Guide rollers in a forklift mast need short axles that stand out from a steel wall.

Datum: the wall's outer face and the roller's axis.
- Seat in the wall: 25 mm bore, in places blind at 5.5 mm, with an 11 mm hole going on through. The wall's far face is a sliding track there and must stay smooth.
- Roller: 30 mm bore, 29 mm wide, inner ring pressed on. Its near face lies 5 mm off the wall.
- Opposite track: 37 mm from the wall.
- A bronze pad, 22 mm across and 14 mm long, sits in the axle's end and takes side thrust. It goes in flush, and an M10 x 25 set screw, turned from behind the wall, then jacks it out until 0.25 mm of play remains.
- Radial load: 14 kN at mid-roller.
- Yearly need: 2400.

The smooth far face rules out a through-bolt or a weld behind, so all fixing happens on the roller's side. The stub has a 50 mm collar, 5 mm thick and bevelled for a seam round its rim. A 5 mm spigot of 24.8 mm only locates it, and stays 0.5 mm off the floor of the blind seats. The collar also holds the roller at its 5 mm distance.

The journal measures 30.02 mm for a light press fit and is 29 mm long, like the roller. At its root the load bends it with 14 kN x 14.5 mm over 2620 mm³, or 78 MPa, so weldable S355 is enough and needs no heat treatment.

A 22 mm bore, 14 mm deep, takes the whole pad during assembly. The remaining 25 mm is tapped M10 right through, so the screw can be reached from behind. Every feature is round and coaxial, which makes it a lathe part.

The model, in build123d:

```python
"""Roller stub."""

from build123d import *

LEAD_IN = 1
PRESS = 0.02
GUIDE_BORE = 30
GUIDE_W = 29
STUB_HOLE_D, STUB_SPIGOT, STUB_COLLAR = 25, 5, (50, 5)  # where the wall's far face is a track the seats are blind, so that no seam lies on it
PAD_D = 22
PAD_L = 14
STUB_L = STUB_COLLAR[1] + GUIDE_W


def outline(plane, corners):
    """A polygon; a third number rounds that corner."""
    with BuildSketch(plane) as sketch:
        with BuildLine():
            Polyline([c[:2] for c in corners], close=True)
        make_face()
        for u, v, radius in (c for c in corners if len(c) == 3):
            fillet(sketch.vertices().sort_by_distance((u, v, 0))[0], radius)
    return sketch.sketch


def half_section(corners):
    """Section of a turned piece from (diameter, z); a third number chamfers that corner."""
    points, out = [Vector(c[0] / 2, c[1]) for c in corners], []
    for k, (corner, point) in enumerate(zip(corners, points)):
        neighbours = (points[k - 1], points[(k + 1) % len(points)])
        out += [point + (n - point).normalized() * corner[2] for n in neighbours] if len(corner) == 3 else [point]
    return outline(Plane.XZ, [(p.X, p.Y) for p in out])


STUB_SECTION = [(10, -STUB_SPIGOT), (STUB_HOLE_D - 0.2, -STUB_SPIGOT, LEAD_IN), (STUB_HOLE_D - 0.2, 0), (STUB_COLLAR[0], 0, 2), (*STUB_COLLAR, 0.5),  # the collar is bevelled for its seam
                (GUIDE_BORE + PRESS, STUB_COLLAR[1]), (GUIDE_BORE + PRESS, STUB_L, LEAD_IN), (PAD_D, STUB_L, 0.5), (PAD_D, STUB_L - PAD_L), (10, STUB_L - PAD_L)]

with BuildPart() as stub:
    revolve(half_section(STUB_SECTION))

result = stub.part
```
